- Carries a robot arm's foot above the hull of a mine robot.
- Datum: the top face of the hull's frame, on the arm's vertical axis; x across, y forward.
- Below: 10 mm of frame with 6.6 mm holes, over two 12 mm beams with M6 threads 15 mm deep, at x = -24, 0 and 24, y = ±39.
- Above: the foot's flange, 136 mm across, has its underside at 74 mm. Under it hang a 78 mm boss, 16.8 mm deep, and a 35.96 mm spigot, 3 mm longer.
- Four M6 bolts through the flange at x = ±45.5, y = ±40 reach 13.5 mm down.
- A 6 x 16 mm dowel at x = 31, y = 0 stands 8 mm up into a slot in the boss.
- Load: 202 N m of tilt in any direction, or of twist about the arm's vertical axis, when an arm brake slips, and about 270 N down.
- Room: 62 mm ahead, 74 behind, 78 to each side.
- Wet grit. 12 a year.

Stiffness and true faces matter more than weight here, so the pedestal is one milled block of 6061, 102 mm square and 74 mm high.

A slot 80 mm wide and 17 mm deep runs right across the top. It clears the foot's boss by 0.2 mm below, so the flange bears only on the two 11 mm cheeks beside it. The cheeks hold the foot's M6 threads, 15.5 mm deep. Tilt pulls about 202 / 0.091 / 2 = 1.1 kN on each bolt.

A 36 mm bore takes the spigot and centres the arm. A reamed hole, 9 mm deep, takes the dowel, which only sets the foot's turn.

Six M6 x 60 bolts hold the block down. Their heads sink 19 mm below the slot's floor, which leaves 38 mm of grip and 12 mm of thread in the beams. The worst one sees about 0.85 kN. All of them are reached from above before the foot goes on.

Friction under the bolts holds the twist, not the dowel. At a friction of 0.15 the foot's four bolts, 60.6 mm from the axis, need 202 / (4 x 0.15 x 0.0606) = 5.6 kN each. The block's six, 43.5 mm out on average, need 202 / (6 x 0.15 x 0.0435) = 5.2 kN each. An M6 of class 8.8, fully tightened, gives about 9 kN.

The model, in build123d:

```python
"""Pedestal."""

from dataclasses import dataclass
from build123d import *

BELLY_Z = 134
SKID_T = 3
FLOOR_T = 6
SIDE_H = 199
FRAME_T = 10
FLOOR_Z = BELLY_Z + SKID_T + FLOOR_T
WALL_TOP = FLOOR_Z + SIDE_H
DECK_UNDER = WALL_TOP + FRAME_T
PEDESTAL_W, PEDESTAL_TOP, PEDESTAL_NOTCH, PEDESTAL_NOTCH_H = 102, 426, 80, 17
PEDESTAL_BOLTS = [(x, y) for x in (-24, 0, 24) for y in (-39, 39)]
PEDESTAL_BORE, FOOT_DOWEL_R = 36, 31  # the spigot centres the foot, and one dowel in a radial slot sets its turn
FOOT_DOWEL = (6, 16)
FOOT_DOWEL_OUT = 8
FOOT_BOLTS = [(x, y) for x in (-45.5, 45.5) for y in (-40, 40)]  # through the flange into the pedestal's cheeks
LEAD_IN = 0.5
PITCH = {2.5: 0.45, 3: 0.5, 4: 0.7, 5: 0.8, 6: 1, 8: 1.25, 10: 1.5, 12: 1.75, 16: 2}
CLEARANCE = {2.5: 2.9, 3: 3.4, 4: 4.5, 5: 5.5, 6: 6.6, 8: 9, 10: 11}
COUNTERBORE = {2.5: 5, 3: 6, 4: 7.5, 5: 9, 6: 11, 8: 14}
UP = (Align.CENTER, Align.CENTER, Align.MIN)
FLIP = Rot(180, 0, 0)


@dataclass(frozen=True)
class Holes:
    """Equal holes. Each place lies on the face, with its z pointing out of it."""
    places: list
    d: float
    depth: float
    pitch: float = 0
    blind: bool = False
    counterbore: tuple = ()
    countersink: float = 0
    reamed: bool = False

    @property
    def drill_d(self):
        return round(self.d - self.pitch, 2)

    @property
    def drill_depth(self):
        return self.depth + 3 * self.pitch * self.blind


def tapped(places, thread, depth, blind=True, pitch=None):
    return Holes(places, thread, depth, pitch or PITCH[thread], blind)


def cleared(places, thread, depth, sunk=0, countersunk=False, deeper=0):
    return Holes(places, CLEARANCE[thread], depth, counterbore=(COUNTERBORE[thread], sunk) if sunk else (), countersink=(2.24 * thread + 2 * deeper) * countersunk)


def drill(*groups):
    """Takes the holes out of the part that is being built."""
    for holes in groups:
        r, core = holes.d / 2, holes.drill_d / 2
        mouth = [(r, 0)]
        if holes.counterbore:
            wide, sunk = holes.counterbore
            mouth = [(wide / 2, 0), (wide / 2, -sunk), (r, -sunk)]
        if holes.countersink:
            mouth = [(holes.countersink / 2 + 0.3, 0.3), (r, r - holes.countersink / 2)]
        end = [(r, -holes.depth), (0, -holes.depth)]
        if holes.blind:
            end[1:] = [(core, -holes.depth), (core, -holes.drill_depth)] * bool(holes.pitch) + [(0, -holes.drill_depth - 0.6 * core)]
        tool = Solid.revolve(Face(Wire.make_polygon([(x, 0, z) for x, z in [(0, mouth[0][1]), *mouth, *end]])), 360, Axis.Z)
        with Locations(*holes.places):
            add(tool, mode=Mode.SUBTRACT)


def spots(points, z=0, out=1):
    return [Pos(x, y, z) * (Location() if out > 0 else FLIP) for x, y in points]


def outline(points):
    """A face through points (x, y); a third number chamfers that corner, or rounds it if negative."""
    with BuildSketch(mode=Mode.PRIVATE) as sketch:
        Polygon(*[p[:2] for p in points], align=None)
        for x, y, size in (p for p in points if len(p) > 2 and p[2]):
            corner = sketch.vertices().sort_by_distance((x, y, 0))[0]
            chamfer(corner, size) if size > 0 else fillet(corner, -size)
    return sketch.sketch


def half_section(profile):
    return outline([(d / 2, *rest) for d, *rest in profile])


def turn(profile, at=Location(), mode=Mode.ADD):
    """Revolves a profile of (diameter, z) into the part that is being built."""
    revolve(at * (Plane.XZ * half_section(profile)), Axis(at), mode=mode)


PEDESTAL_H = PEDESTAL_TOP - DECK_UNDER
PEDESTAL_SEAT = PEDESTAL_H - PEDESTAL_NOTCH_H
PEDESTAL_BOLT_SUNK = PEDESTAL_SEAT - 38


def pedestal_holes():
    return {"bolts": cleared(spots(PEDESTAL_BOLTS, PEDESTAL_SEAT), 6, PEDESTAL_SEAT, PEDESTAL_BOLT_SUNK),
            "foot": tapped(spots(FOOT_BOLTS, PEDESTAL_H), 6, 15.5),
            "dowel": Holes(spots([(FOOT_DOWEL_R, 0)], PEDESTAL_SEAT), FOOT_DOWEL[0], FOOT_DOWEL[1] - FOOT_DOWEL_OUT + 1, blind=True, reamed=True)}


with BuildPart() as pedestal:
    with BuildSketch():
        RectangleRounded(PEDESTAL_W, PEDESTAL_W, 3)
    extrude(amount=PEDESTAL_H)
    with Locations((0, 0, PEDESTAL_SEAT)):
        Box(PEDESTAL_NOTCH, PEDESTAL_W, PEDESTAL_NOTCH_H, align=UP, mode=Mode.SUBTRACT)
    turn([(0, 0), (PEDESTAL_BORE, 0), (PEDESTAL_BORE, PEDESTAL_SEAT - LEAD_IN), (PEDESTAL_BORE + 2 * LEAD_IN, PEDESTAL_SEAT), (0, PEDESTAL_SEAT)], mode=Mode.SUBTRACT)
    drill(*pedestal_holes().values())

result = pedestal.part
```
